- Closes the battery bay of a child's remote control: two R03 cells side by side.
- Datum: x = 0 on the remote's centre line, y along it, depth measured inward from the back's outer face.
- Opening: a ledge 1.5 mm deep and 26.2 mm wide from y = -30.8 to 22.4, then a narrow part, 10.4 mm wide narrowing to 9.0, up to y = 30.2.
- Lower end: a slot 6.6 mm wide leads under the back's wall, which is 1.7 mm thick.
- Upper end, at y = 26: a round recess 7.8 mm wide and 3.3 deep, over a screw boss.
- Screw: 2.3 mm thread, neck 1.6 mm wide and 6.2 long, head 4.4 mm wide and 1.9 high.
- The cells lie 2.0 mm deep, just under the door.
- EN 62115: opening needs a tool, and the screw must stay with the door.
- 100,000 a year.

One screw is enough if the other end hooks in. The door is a plate 1.5 mm thick, 25.8 wide and 60.6 long, which lies flush on the ledge and 0.5 mm clear of the cells. At its lower end a 6 mm wide hook reaches 1.6 mm beyond the edge, under the back's wall. The door is tilted in, slid until the hook lies under that wall, and closed.

At the upper end a cup, 7.4 mm wide, fits the recess and sinks the screw's head by 2 mm. Its floor is 1.3 mm thick. The hole in it is 2.0 mm: the 2.3 mm thread is screwed through once, and then the 1.6 mm neck turns freely while the thread can't fall back out. That keeps the screw with the door.

It is injection moulded in ABS, like other toy covers. The mould parts at the plate's inner face. The gate is at the hook's tip, where its mark is hidden inside the remote.

The model, in CadQuery:

```python
"""Remote door. z = 0 is the remote's front face; the back's outer face lies at z = -22.5, and depth from it runs toward +z."""

import math
import cadquery as cq

DRAFT = 1.0
SLIGHT = 0.7
SMALL_WELL = 4.9
DOOR_HOLE = 2.0
DOOR_CUP_D, DOOR_CUP_H, DOOR_SINK = 7.4, 3.3, 2  # the cup that sinks the screw's head
DOOR_TAB_W = 6
REMOTE_T, REMOTE_WALL = 22.5, 1.7
REMOTE_DOOR_T = 1.5
REMOTE_DOOR = [(12.9, -30.6), (12.9, 22.2), (5, 22.2), (4.3, 30)]
REMOTE_DOOR_SCREW_Y = 26


def slope(degrees):
    return math.tan(math.radians(degrees))


def both(half):
    """A whole outline from its right half."""
    return [*half, *((-x, y) for x, y in reversed(half))]


def grown(points, by):
    """The counterclockwise outline with each side moved outward."""
    corners = [cq.Vector(*p) for p in points]
    out = []
    for before, here, after in zip(corners[-1:] + corners, corners, corners[1:] + corners[:1]):
        m, n = (side.normalized().cross(cq.Vector(0, 0, 1)) for side in (here - before, after - here))
        moved = here + (m + n) * (by / (1 + m.dot(n)))
        out.append((moved.x, moved.y))
    return out


def rounded(points, radius):
    """A closed outline with rounded corners."""
    return cq.Sketch().polygon([*points, points[0]]).vertices().fillet(radius).reset()


def pillar(at, start, end, d, draft=SLIGHT):
    """A round body along z at (x, y), of diameter d at start, that widens by the draft toward end."""
    length = abs(end - start)
    way = cq.Vector(0, 0, math.copysign(1, end - start))
    return cq.Workplane(obj=cq.Solid.makeCone(d / 2, d / 2 + length * slope(draft), length, cq.Vector(*at, start), way))


low, inside, screw_at = REMOTE_DOOR[0][1], REMOTE_WALL - REMOTE_T, (0, REMOTE_DOOR_SCREW_Y)

outline = both(REMOTE_DOOR)
outer_outline = grown(outline, -REMOTE_DOOR_T * slope(DRAFT))
door = (
    cq.Workplane("XY", origin=(0, 0, REMOTE_DOOR_T - REMOTE_T))
    .placeSketch(
        rounded(outline, 1.5),
        rounded(outer_outline, 1.5).moved(cq.Location(cq.Vector(0, 0, -REMOTE_DOOR_T))),
    )
    .loft(ruled=True)
)

tab_root = cq.Workplane("XY", origin=(0, low + 0.7, REMOTE_DOOR_T - REMOTE_T)).rect(DOOR_TAB_W, 1.4).extrude(inside + 1.3 - (REMOTE_DOOR_T - REMOTE_T))
tab = cq.Workplane("XY", origin=(0, low - 0.1, inside + 0.15)).rect(DOOR_TAB_W, 3).extrude(1.3 - 0.15)
door = door.union(tab_root).union(tab)

door = door.union(pillar(screw_at, DOOR_CUP_H - REMOTE_T, 1 - REMOTE_T, DOOR_CUP_D))
door = door.cut(pillar(screw_at, DOOR_SINK - REMOTE_T, -REMOTE_T - 1, SMALL_WELL))
screw_hole = cq.Workplane("XY", origin=(*screw_at, -REMOTE_T)).circle(DOOR_HOLE / 2).extrude(REMOTE_T - 10)
door = door.cut(screw_hole)

result = door
```
